Job: a one-way drive between the winding arbor of a toy motor and its main wheel. It slips while the key is wound and drives the wheel while the spring runs down. The key must not fall back more than 20 degrees.

The datum is the arbor's axis and the wheel's upper face. The wheel is 0.6 mm thick and has eleven windows, each 1.7 mm along the motion and 2.6 mm across, centred 6 mm from the axis. The arbor offers a 3.6 mm square with its corners turned to 5 mm, and a shoulder 0.1 mm above the wheel. A washer of 7 mm, staked on the arbor, clamps the part from above. A frame plate lies 1.6 mm above the wheel. A pinion's tooth tips come in to radius 9.06 mm.

It carries 60 N mm when driving. Oiled, 50,000 a year.

Eleven windows alone would let the key fall back 33 degrees. Two opposite fingers halve that: as eleven is odd, they catch in turn, 22 times a turn or every 16 degrees.

The part has to be spring and strut at once, so it is blanked from 0.3 mm tempered spring steel, and the fingers are set down afterwards. Each is 2 mm wide and dips 0.5 mm into the wheel. The ramp lets it ride out in winding; its end pushes in running.

One finger may carry everything: 60/6 = 10 N. It hangs on a post 2.4 mm wide, which bends over 4.2 mm: 42 N mm on a section modulus of 0.29 mm³ is about 146 MPa, before the rise at the corners. They are rounded to 1 mm for that reason. The finger itself is bent more, as its tip is set down 0.6 mm: 6 N mm on 0.03 mm³ is 200 MPa, which spring steel takes easily.

The outer elbow has a 3 mm radius and so passes the pinion by 0.47 mm. The hub is 7.2 mm, to back the whole washer.

The model, in build123d:

```python
"""Click disc. Two fingers that drop into the windows of the main wheel: they slip in winding, and one drives in running. The other is drawn free, 0.5 into the wheel that lifts it.
z = 0 is the underside of the disc, on the arbor's shoulder, 0.1 above the wheel's upper face."""

from build123d import *

TIN = 0.22  # a stock gauge
WHEEL_SEAT = 5
CLICK_SQUARE = 3.6
SQUARE_PLAY = 0.04
CLICK_T = 0.3
CLICK_HUB = 7.2
CLICK_SPOKE = 1.8
CLICK_POST = 2.4
FINGER_Y, FINGER_W, FINGER_ROOT, FINGER_TIP, FINGER_RAMP, FINGER_DIP, FINGER_R = 6, 2, 4.5, -0.8, 1.8, 0.6, 1.2
CLICK_CORNER, CLICK_ELBOW = 1, 3  # the round elbow passes the teeth of the pinion


def rounded(corners):
    """A closed outline through (x, y, radius) corners."""
    with BuildSketch() as outline:
        with BuildLine():
            FilletPolyline([(x, y) for x, y, _ in corners], radius=[c[2] for c in corners], close=True)
        make_face()
    return outline.sketch


def bent(points, radius, t=TIN):
    """The section of a strip that is bent along its middle line; radius is the inner one."""
    radii = [r + t / 2 for r in radius] if isinstance(radius, list) else radius + t / 2
    with BuildSketch() as strip:
        with BuildLine():
            FilletPolyline(points, radius=radii)
        trace(line_width=t)
    return strip.sketch


SIDES = (1, -1)


def square_hole():
    """The hole that fits the square of the arbor."""
    with BuildSketch() as hole:
        Circle((WHEEL_SEAT + SQUARE_PLAY) / 2)
        Rectangle(CLICK_SQUARE + SQUARE_PLAY, CLICK_SQUARE + SQUARE_PLAY, mode=Mode.INTERSECT)
    return hole.sketch


outer, inner = FINGER_Y + FINGER_W / 2, FINGER_Y - FINGER_W / 2
heel, neck = FINGER_ROOT + CLICK_POST, FINGER_ROOT - 2 * CLICK_CORNER
with BuildPart() as disc:
    with BuildSketch():
        with PolarLocations(0, 2):
            add(rounded([(0, -CLICK_SPOKE, 0), (heel, -CLICK_SPOKE, CLICK_CORNER), (heel, outer, CLICK_ELBOW), (neck, outer, 0), (neck, inner, 0),
                         (FINGER_ROOT, inner, CLICK_CORNER), (FINGER_ROOT, CLICK_SPOKE, CLICK_CORNER), (0, CLICK_SPOKE, 0)]))
        Circle(CLICK_HUB / 2)
        add(square_hole(), mode=Mode.SUBTRACT)
    extrude(amount=CLICK_T)
    for s in SIDES:
        with BuildSketch(Plane.XZ.offset(-s * FINGER_Y)):
            path = [(FINGER_ROOT - CLICK_CORNER, CLICK_T / 2), (FINGER_TIP + FINGER_RAMP, CLICK_T / 2), (FINGER_TIP, CLICK_T / 2 - FINGER_DIP)]
            add(bent([(s * x, z) for x, z in path], FINGER_R, CLICK_T))
        extrude(amount=FINGER_W / 2, both=True)

result = disc.part
```
